Two 3 mm supply leads leave a 12 V gear motor through a notch in its cast wall. We need a part that seals the notch against dust (the motor's IP40 alone only keeps out things of 1 mm and more), keeps the leads off the metal edges and holds them still.

Datum: the bottom of the notch, measured along the motor. The notch is 5.2 mm wide there and 5.9 mm wide at 8.4 mm, where the rim of a steel can closes it during assembly. The wall's outside radius is 31.7 mm. Its inside radius grows from 26.3 mm at the bottom to 26.7 mm at the rim.

A brush plate inside leaves a cut-out 9.7 mm wide, down to 23.6 mm radius. Threaded on the leads first, your part then slides into the notch's open end and must stay there until the can arrives.

Surroundings are -20 to 50 °C, with some grease. Volume: 50,000 a year.

A notch that a second part closes can be sealed by squeezing something soft in it. This is a moulded block of NBR, which tolerates grease.

The block is 9.4 mm long in a space of 8.4 mm, so the can's rim compresses it by 1 mm. Its middle is 6.7 mm wide in a notch of 5.2 to 5.9 mm, so the sides seal too and hold it in place before the can is fitted.

Lips on both faces of the wall stop it sliding in or out. They stand 1 mm beyond the middle on each side, with a 5.1 mm groove between them for the wall. At 8.7 mm overall width and 24.9 mm inner radius, the block clears the brush plate's cut-out.

The two lead holes are 2.5 mm across, so they stretch round the 3 mm leads and grip them. They lie along the motor, 3.6 mm apart, with 1.1 mm of rubber between them.

CAD program (build123d, mm):

```python
"""Grommet. Squeezed into the cast wall's notch by the can's rim, it grips the leads; it has a lip on each side of the wall.

z runs along the motor, and x outward from its axis. The notch's bottom is at z = -3.6, the can's rim at z = -12.
"""

from build123d import *

JOINT = -12
BELL_R = 31.7
BELL_IN = 26.8
GROMMET_W = 6.7
GROMMET_LIP = 1
GROMMET_X = JOINT - 1
NOTCH_END = -3.6
LEAD_HOLE = 2.5
LEAD_X = (-6, -9.6)

with BuildPart() as p:
    with BuildSketch(Plane.XY.offset(GROMMET_X)):
        with Locations((BELL_IN - 1.9, 0)):
            RectangleRounded(BELL_R - BELL_IN + 3.7, GROMMET_W + 2 * GROMMET_LIP, 1, align=(Align.MIN, Align.CENTER))
        with BuildSketch(mode=Mode.SUBTRACT):
            Circle(BELL_R)
            Circle(BELL_IN - 0.2, mode=Mode.SUBTRACT)
            Rectangle(3 * BELL_R, GROMMET_W, mode=Mode.SUBTRACT)
    extrude(amount=NOTCH_END - GROMMET_X)
    with BuildSketch(Plane.YZ):
        with Locations(*[(0, x) for x in LEAD_X]):
            Circle(LEAD_HOLE / 2)
    extrude(amount=2 * BELL_R, mode=Mode.SUBTRACT)

result = p.part
```
